Three doors close the front of a laboratory cabinet, and users should dimly see the bins behind them. Each hangs on two hinges with an upright pin 8 mm in front of the frame's face; the door's back lies on that face. The hinges clamp the door between a hub and a cap with an M8 stud, 21 mm from the pin and 396 mm apart in height. Sideways there is room up to 493 mm from the pin, where the next hinge's knuckle stands. Measured from the lower hinge, the cabinet's front runs from 126 mm below to 561 mm above, and the frame's opening behind the door from 84.5 mm below to 519.5 mm above. A pull with two M3 threads 36 mm apart goes near the upper free corner. Two doors open one way and one the other; 900 a year.

A see-through door that hides clutter points to smoked acrylic, which a laser cuts to a finished edge. At 6 mm thick, 490 mm wide and 676 mm high it weighs 0.49·0.676·0.006·1,190 = 2.4 kg. The hinges, 396 mm apart, take about 15 N each way from that.

The door starts 2.5 mm from the pin and ends at 492.5 mm, 0.5 mm short of the room it has. As it opens, its back corner reaches √(492.5² + 8²) = 492.6 mm, which leaves 0.4 mm, or 0.7 mm if the door is pushed toward the pin, as far as its holes let it, before the caps are tightened. That is too little: 20 K warmer, acrylic grows by 471.5·0.00007·20 = 0.7 mm from the caps to the free edge, and nothing is left for errors of the cut and of the hinges' places. The door must lose 1 mm at its free edge and become 489 mm wide. The hinge holes are 8.5 mm for the M8 studs, and two 3.4 mm holes take the pull. Corners are rounded by 2 mm.

No hole is countersunk, so both faces are alike. Turned over, the same piece hangs on the other hand.

The model, in CadQuery:

```python
"""Cabinet door. Its origin is on the hinges' pin at the height of the floor, 191 under the lower hinge; x points to the front, z up."""

import cadquery as cq

CLEAR = {2: 2.4, 2.5: 2.9, 3: 3.4, 4: 4.5, 5: 5.5, 6: 6.6, 8: 9}


def pair(half, middle=0):
    return [middle - half, middle + half]


CAB_FRONT = 779
CAB_DOOR_WIDTH, CAB_DOOR_Z, CAB_DOOR_THICK, CAB_HINGE_Z = 490, (70, 746), 6, (191, 587)
CAB_HINGE_X, CAB_DOOR_EDGE, CAB_CAP = 787, 2.5, 21  # the edge and the round cap, from the hinge's pin
PULL_Y, PULL_Z = 430, 706

x = CAB_FRONT - CAB_HINGE_X
back = cq.Workplane("YZ", origin=(x, 0, 0))

door = (
    back.moveTo(CAB_DOOR_EDGE, CAB_DOOR_Z[0])
    .rect(CAB_DOOR_WIDTH, CAB_DOOR_Z[1] - CAB_DOOR_Z[0], centered=False)
    .extrude(CAB_DOOR_THICK)
    .edges("|X")
    .fillet(2)
)
hinge_holes = back.pushPoints([(CAB_CAP, z) for z in CAB_HINGE_Z]).circle(8.5 / 2).extrude(CAB_DOOR_THICK)
pull_holes = back.pushPoints([(y, PULL_Z) for y in pair(18, PULL_Y)]).circle(CLEAR[3] / 2).extrude(CAB_DOOR_THICK)

result = door.cut(hinge_holes).cut(pull_holes)
```
